We need the lever that turns a foam control surface on a drone's wing. A pushrod above the wing drives it.

Origin on the hinge axis, y aft, z up. The rod's fork holds a 2 mm pin, and the pin belongs at y = 0, z = 20, so that fork and lever stand square at neutral. The gap in the fork is 2.2 mm. The surface swings 25° each way and takes up to 1.6 N m.

A 6 mm carbon tube runs through the foam parallel to the hinge, at y = 12, z = -3.6, and spreads the torque. The foam has a slot 2.2 mm wide, open at top and bottom, back to y = 26. Its front face is 0.8 mm behind the axis and slopes back by 27° below it. Its underside is 11.6 mm below the axis at y = 0 and about 9.5 at y = 26. The wing ends in an upright face 0.8 mm ahead of the axis.

Expect rain, sun and rough hands. 400 a year.

1.6 N m at 20 mm is a rod force of 80 N. The fork's gap sets the plate at 2 mm, so I need something stiff and hard-wearing at that thickness that also takes epoxy. Phenolic laminate does; plywood would wear at the pin.

At the pin, 80 N on 2 x 2 mm gives 20 MPa of bearing pressure, with about 2.5 mm of material round the hole. The lever widens downward to some 15 mm at the foam's surface. The bending there is 80 · 17 = 1.4 N m, or about 18 MPa.

The foot fills the slot back to y = 26 and has a close hole for the carbon tube, so torque passes straight into the tube instead of tearing the foam. Its front edge follows the slope of the foam's face and stays clear of the wing. The lower edge stands 0.8 mm proud of the underside, where the glue is easy to inspect.

It's one flat outline with two holes, drilled and routed from sheet.

The part in CadQuery (millimetres):

```python
"""Elevon horn. About the hinge line, drawn flat: x is the brief's y (aft), y is its z (up), and the thickness lies along the hinge. It is bonded on the torque tube and through the elevon, so its foot shows below."""

import math
import cadquery as cq

UP, DOWN = 1, -1
BOND = 0.1  # glue line
ROOT_X, FIN_X = 190, 704
ROOT_FRONT, ROOT_REAR = 162, 585
UPPER_WEIGHTS = (0.18, 0.23, 0.06, 0)  # fullness of the upper face from nose to tail
LOWER_WEIGHTS = (0.12, 0.05, 0.13, 0.09)
WING_EDGE = 4  # trailing edge, the thinnest that bead foam fills
INNER_PLAN = [(ROOT_X, ROOT_FRONT, ROOT_REAR, 0, 0), (FIN_X, 391, 721, 1, 4)]
ELEVON_IN, ELEVON_OUT = (298, 542), (661, 626)  # ends of the hinge line
ELEVON_BEVEL = 27
HINGE_GAP = 0.8
HINGE_SUNK = 1.5
HORN_X, HORN_T, HORN_R, HORN_FOOT, HORN_EYE = 407, 2, 20, 26, 3.5
LEAF_T = 1
TORQUE_Y = 12
TORQUE_D = 6
TORQUE_Z = -(LEAF_T + TORQUE_D) / 2 - BOND
LINK_PIN = 2


def aerofoil(share, side):
    """Height of one face over the chord line, in chords."""
    weights = UPPER_WEIGHTS if side == UP else LOWER_WEIGHTS
    return math.sqrt(share) * (1 - share) * sum(w * math.comb(3, i) * share**i * (1 - share) ** (3 - i) for i, w in enumerate(weights))


def inner_plan(x):
    """Front, rear and their heights at a station between the root and the fin."""
    (_, *root), (_, *fin) = INNER_PLAN
    b = (x - ROOT_X) / (FIN_X - ROOT_X)
    return [(1 - b) * r + b * f for r, f in zip(root, fin)]


def wing_z(x, y, side):
    front, rear, z_front, z_rear = inner_plan(x)
    share = (y - front) / (rear - front)
    height = (rear - front) * aerofoil(share, side) + share * WING_EDGE / 2
    return z_front + share * (z_rear - z_front) + side * height


hinge_in, hinge_out = (cq.Vector(x, y, wing_z(x, y, UP) - HINGE_SUNK) for x, y in (ELEVON_IN, ELEVON_OUT))
hinge_way = (hinge_out - hinge_in).normalized()
HINGE = cq.Plane(
    origin=hinge_in + hinge_way * ((HORN_X - hinge_in.x) / hinge_way.x),
    xDir=hinge_way,
    normal=hinge_way.cross(cq.Vector(0, 0, 1).cross(hinge_way)),
)


def bevel_y(z):
    return HINGE_GAP - z * math.tan(math.radians(ELEVON_BEVEL))


def under(y):
    point = HINGE.toWorldCoords((0, y, 0))
    return wing_z(point.x, point.y, DOWN) - point.z - 0.8


def eye(angle):
    """Point on the rim of the eye."""
    a = math.radians(angle)
    return HORN_EYE * math.cos(a), HORN_R + HORN_EYE * math.sin(a)


heel = under(6)
horn = (
    cq.Workplane("XY")
    .moveTo(*eye(35))
    .threePointArc(eye(107.5), eye(180))
    .lineTo(HINGE_GAP, 3)
    .lineTo(HINGE_GAP, 0)
    .lineTo(bevel_y(heel) - 0.4, heel)
    .lineTo(HORN_FOOT, under(HORN_FOOT))
    .lineTo(HORN_FOOT, 0)
    .lineTo(16, 3)
    .close()
    .moveTo(0, HORN_R)
    .circle(LINK_PIN / 2 + 0.025)
    .moveTo(TORQUE_Y, TORQUE_Z)
    .circle((TORQUE_D + BOND) / 2)
    .extrude(HORN_T / 2, both=True)
)

result = horn
```
